- Carries a starter drive and takes the motor's torque from a gear to a sleeve that screws along it.
- Datum: inner face of the front engine bushing; lengths run rearward.
- Bushings: 10 H7, holes 14 mm deep in front and 12 mm behind, inner faces at 0 and 67 mm.
- Snap ring DIN 7993 A10, 0.8 mm wire, centred at 1.2 mm; it takes 2.1 kN forward.
- Bronze bush, 10 H7, slides and turns between 17 and 36.2 mm.
- Sleeve, 21.4 mm long, travels between 28.2 and 58.8 mm. Bore 11.6 mm; six right-hand grooves, lead 30 mm, 2.65 mm wide along the axis, 14.2 mm across their bottoms.
- Gear: 11 H6 bore with a soft core of 37 HRC, from 58.8 to 66.2 mm. It must run true and never slip.
- Torque 10 N m; torque and thrust double at stall.
- Greased, -20 to 100 °C.
- 20,000 a year.

Sliding bush, helix and pressed gear all want a hard skin on a tough core, so the shaft is 16MnCr5: headed, turned, chased, knurled, case-hardened and ground.

The journals are 9.97 mm, which gives running play in 10 H7. The spline is 14 mm across with 11.4 mm roots. Its ribs are 2.35 mm wide along the axis, 0.3 mm less than the sleeve's grooves. The roots lie above both the journal and the gear's seat, so the form blade runs out freely at each end.

The seat has two zones. A knurl with a mean diameter of 11.08 mm cuts into the gear's soft bore and carries torque; a ground pilot of 11.02 mm centres it. Torsion at the 11 mm seat is 16 × 10,000 / (π × 11³) = 38 MPa, or 76 at stall.

The clip's groove is half-round, 9.2 mm at the bottom, so the wire beds in a curve. Centre holes at both ends serve the grinding.

CAD program (FreeCAD, mm):

```python
"""Shaft, built along z from its front end rearward; the front bushing's inner face, the brief's datum, is at z = 13.2."""

import math
import FreeCAD as App
import Part
from FreeCAD import Vector

LENGTH = 90
COLLAR_AT = 13.2
NOSE_AT = 26.4
TEETH_AT = 37.5
GEAR_AT = 71
CHAMFER = 0.4
PRESS, KNURL_PRESS = 0.02, 0.08  # interference of a ground seat and of a knurled one
GEAR_W = 8.4
RECESS_DEPTH = 1
SHAFT_D, JOURNAL_PLAY = 10, 0.03  # journals e7, for the bush and the engine's 10 H7 bushings
SHAFT_FRONT_CHAMFER = 0.7
CENTRE_D = 2.5  # 60 degree centre holes
SEAT_D, KNURL_L, SEAT_TAPER = 11, 4.6, 0.6  # a ground pilot centres the gear, and a knurl cuts into its bore, which has no hard case
SPLINE_D = 14
SPLINE_ROOT = 11.4
SPLINE_L = 18.5
LEAD, STARTS, GROOVE_W = 30, 6, 2.65
SEAT_AT = GEAR_AT + RECESS_DEPTH
SPLINE_AT, JOURNAL_AT = SEAT_AT - SPLINE_L, GEAR_AT + GEAR_W
JOURNAL_D, SPLINE_TAPER = SHAFT_D - JOURNAL_PLAY, (SPLINE_D - SHAFT_D) / 2
HOOP_DEPTH = 1.6
CLIP_WIRE = 0.8
CLIP_GROOVE_D = 9.2
CLIP_GROOVE_R = 0.5
CLIP_AT = COLLAR_AT + HOOP_DEPTH - CLIP_WIRE / 2
PINION_W = 8.2
FLANGE_T = 2
FLANGE_AT = TEETH_AT + PINION_W
DRUM_FLOOR = 2.9
TUBE_L = FLANGE_AT + FLANGE_T - NOSE_AT
SLEEVE_AT = NOSE_AT + TUBE_L + DRUM_FLOOR
SLEEVE_L = SEAT_AT - SLEEVE_AT


def section(corners):
    """Half section of a round piece. A corner is (diameter, z)."""
    points = [Vector(d / 2, 0, z) for d, z in corners]
    return Part.Face(Part.makePolygon(points + points[:1]))


def spline_groove(inner_d, outer_d, start, length):
    """One square groove of the helical spline; it crosses +x at z = start."""
    helix = Part.makeHelix(LEAD, length, outer_d / 2)
    helix.translate(Vector(0, 0, start))
    bottom, top = start - GROOVE_W / 2, start + GROOVE_W / 2
    profile = Part.makePolygon([
        Vector(inner_d / 2, 0, bottom), Vector(outer_d / 2, 0, bottom),
        Vector(outer_d / 2, 0, top), Vector(inner_d / 2, 0, top),
        Vector(inner_d / 2, 0, bottom),
    ])
    return Part.Wire(helix).makePipeShell([profile], True, True)


d, knurl, pilot, c = JOURNAL_D, SEAT_D + KNURL_PRESS, SEAT_D + PRESS, CHAMFER  # the knurl is drawn plain, at its mean diameter
centre = CENTRE_D / 2 / math.tan(math.radians(30))
shaft = section([
    (0, centre), (CENTRE_D, 0), (d - 2 * SHAFT_FRONT_CHAMFER, 0), (d, SHAFT_FRONT_CHAMFER), (d, SPLINE_AT),
    (SPLINE_D, SPLINE_AT + SPLINE_TAPER), (SPLINE_D, SEAT_AT), (knurl, SEAT_AT), (knurl, SEAT_AT + KNURL_L),
    (pilot, SEAT_AT + KNURL_L), (pilot, JOURNAL_AT - SEAT_TAPER),
    (d, JOURNAL_AT), (d, LENGTH - c), (d - 2 * c, LENGTH), (CENTRE_D, LENGTH), (0, LENGTH - centre),
]).revolve(Vector(0, 0, 0), Vector(0, 0, 1), 360)

clip_groove = Part.makeTorus(CLIP_GROOVE_D / 2 + CLIP_GROOVE_R, CLIP_GROOVE_R, Vector(0, 0, CLIP_AT))
shaft = shaft.cut(clip_groove)

groove = spline_groove(SPLINE_ROOT, SPLINE_D + 1, SLEEVE_AT - GROOVE_W, SLEEVE_L + 2 * GROOVE_W)
for i in range(STARTS):
    shaft = shaft.cut(groove.rotated(Vector(0, 0, 0), Vector(0, 0, 1), (180 + 360 * i) / STARTS))

result = shaft.removeSplitter()
Part.show(result)
```
